Dry chips fly at the left side of a router's linear stage, and this piece keeps them off the guide rail and the screw's rear bearing housing. It mounts on the flat side of the stage's base, where four M3 threads lie 6.5 mm above the machine's mounting face, at 25, 120, 215 and 310 mm from the base's front end. From that same end the rail runs from 5 to 325 mm and the housing ends at 340 mm; the moving carriage passes overhead with its underside 57 mm above the mounting face, and 100 are needed a year.

Nothing loads this piece but chips and the odd knock, so a flat sheet is enough. I use 1.5 mm stainless 304, laser cut and brushed. It needs no paint, and brushing breaks the edges.

It is 340 mm long, from the base's front end to the rear of the bearing housing, so the whole rail is covered. It is 53 mm high and starts 2 mm above the mounting face, so it cannot hold the base off the machine. Its top is then at 55 mm, 2 mm under the carriage.

Four 3.4 mm holes, 4.5 mm above the lower edge, take the M3 screws. The corners are rounded to 1 mm.

The part in FreeCAD (millimetres):

```python
"""Left guard, drawn lying flat: X runs from the base's front end, Y up from the guard's lower edge, which is 2 mm above the mounting face, and Z through the sheet towards the base."""

import FreeCAD as App
import Part
from FreeCAD import Vector

CLEAR = {2: 2.2, 3: 3.4, 4: 4.5, 5: 5.5, 6: 6.6}
GUARD_T = 1.5
GUARD_LOW = 2
GUARD_H = 53
LEFT_GUARD_L = 340
GUARD_CORNER = 1
GUARD_SCREW_YS = [25 + 95 * k for k in range(4)]
GUARD_SCREW_Z = 6.5
length = LEFT_GUARD_L

sheet = Part.makeBox(length, GUARD_H, GUARD_T)
corners = [e for e in sheet.Edges if e.BoundBox.ZLength > GUARD_T / 2]
sheet = sheet.makeFillet(GUARD_CORNER, corners)

holes = [
    Part.makeCylinder(CLEAR[3] / 2, GUARD_T + 2, Vector(y, GUARD_SCREW_Z - GUARD_LOW, -1))
    for y in GUARD_SCREW_YS
]
sheet = sheet.cut(holes)

result = sheet
Part.show(result)
```
